On the front of a gear housing, one part must carry the outer ring of a swinging arm's front bearing and, ahead of it, a chain sprocket that never turns.

Take the housing plate's front face as zero. The plate has a 100 mm bore, eight blind M6 threads on a 122 mm circle, the first at 3 o'clock, and a blind hole for one 8 mm dowel between them, at 292.5° anticlockwise from there as seen from the front. The bearing's ring is 110 mm outside and 19 mm wide, with its rear face at 27.25 mm. The sprocket seats at 57 mm with a 110 mm pilot 5 mm long that carries an O-ring, a dowel of its own at 22.5° and the same eight screws. Oil from the housing must not leak out. Worst case, with the arm blocked, is a chain pull of 30 kN at 76 mm radius; the rated pull is 20 kN. We need 200 a year, and a 166 mm opening surrounds the part.

Everything here is round and concentric, so the part is a sleeve turned from S235 tube, 138 mm outside. A 6 mm pilot with an O-ring groove centres it in the plate and seals the joint.

One 110 mm bore, open to the front, seats the bearing ring and centres the sprocket, so the two can't disagree. Behind it the bore narrows to 92 mm and leaves a ledge for the ring. Eight through holes let long screws clamp sprocket, snout and plate together. Four blind dowel holes at each end, 90° apart, sit midway between screws.

The rated pull gives 20 × 0.076 = 1.52 kN m. With 10 kN in each screw, friction holds 8 × 10 × 0.15 × 0.061 = 0.73 kN m. A single dowel would take the rest, about 13 kN or 260 MPa in shear, close to a soft steel pin's limit. At 30 kN it would see about 500 MPa, more than such a pin carries. So each end has four dowels. The remaining 25 kN puts about 130 MPa on each, or 250 MPa if only two of them bear, which a soft pin just carries.

This rests on three more 8 mm holes in each mate, for which the designers of plate and sprocket are asked. Both then have them at 22.5°, 112.5°, 202.5° and 292.5° on the 122 mm circle. The plate's new holes are blind like its first, 13 mm deep, so they open no way for the oil.

The part in CadQuery (millimetres):

```python
"""Snout. z points to the front, from the plate's rear face; the plate's front face, the brief's zero, is at z = 19."""

import cadquery as cq

CLEAR = {2: 2.4, 3: 3.4, 4: 4.5, 5: 5.5, 6: 6.6, 8: 9, 10: 11, 12: 13.5}
TAPER_BEARINGS = {  # ISO 355: bore, outside, width
    30212: (60, 110, 23.75),
}
CORD_GROOVE = (1.15, 2)
SLIP = 0.03
HOUSING = 0.03
DOWEL = 8
PLATE = 19
PLATE_FRONT = PLATE
SNOUT_D = 138
SNOUT_FRONT = 76
SNOUT_PILOT = 100
SNOUT_PILOT_LONG = 6
FRONT_CONE = 70
FRONT_CUP = FRONT_CONE - TAPER_BEARINGS[30212][2]
SNOUT_BORE = TAPER_BEARINGS[30212][1] - HOUSING
SNOUT_REAR = PLATE_FRONT - SNOUT_PILOT_LONG
SNOUT_CIRCLE = 122

# The pilot has an O-ring's groove in its middle.
deep, wide = CORD_GROOVE
middle = (SNOUT_REAR + PLATE_FRONT) / 2
pilot_r = (SNOUT_PILOT - SLIP) / 2
groove_r = round(SNOUT_PILOT - SLIP - 2 * deep, 1) / 2
outer_r = SNOUT_D / 2
inner_r = 92 / 2
seat_r = SNOUT_BORE / 2

# Ends and shoulders are chamfered; the edges of narrow grooves stay sharp.
outside = [
    (pilot_r - 0.5, SNOUT_REAR),
    (pilot_r, SNOUT_REAR + 0.5),
    (pilot_r, middle - wide / 2),
    (groove_r, middle - wide / 2),
    (groove_r, middle + wide / 2),
    (pilot_r, middle + wide / 2),
    (pilot_r, PLATE_FRONT),
    (outer_r - 1, PLATE_FRONT),
    (outer_r, PLATE_FRONT + 1),
    (outer_r, SNOUT_FRONT - 1),
    (outer_r - 1, SNOUT_FRONT),
]
inside = [
    (inner_r + 0.5, SNOUT_REAR),
    (inner_r, SNOUT_REAR + 0.5),
    (inner_r, FRONT_CUP - 0.5),
    (inner_r + 0.5, FRONT_CUP),
    (seat_r, FRONT_CUP),
    (seat_r, SNOUT_FRONT - 1),
    (seat_r + 1, SNOUT_FRONT),
]


def drill(z, count, start, d, depth):
    """Holes on the bolt circle, from z along the z axis by depth."""
    return (
        cq.Workplane("XY", origin=(0, 0, z))
        .polarArray(SNOUT_CIRCLE / 2, start, 360, count)
        .circle(d / 2)
        .extrude(depth)
    )


snout = (
    cq.Workplane("XZ")
    .polyline(outside + inside[::-1])
    .close()
    .revolve(360, (0, 0, 0), (0, 1, 0))
)
snout = snout.cut(drill(SNOUT_FRONT, 8, 0, CLEAR[6], PLATE_FRONT - SNOUT_FRONT))  # M6

# four dowels at each end carry the chain's pull when the arm is blocked
snout = snout.cut(drill(PLATE_FRONT, 4, 22.5, DOWEL, 14))
snout = snout.cut(drill(SNOUT_FRONT, 4, 22.5, DOWEL, -14))

result = snout
```
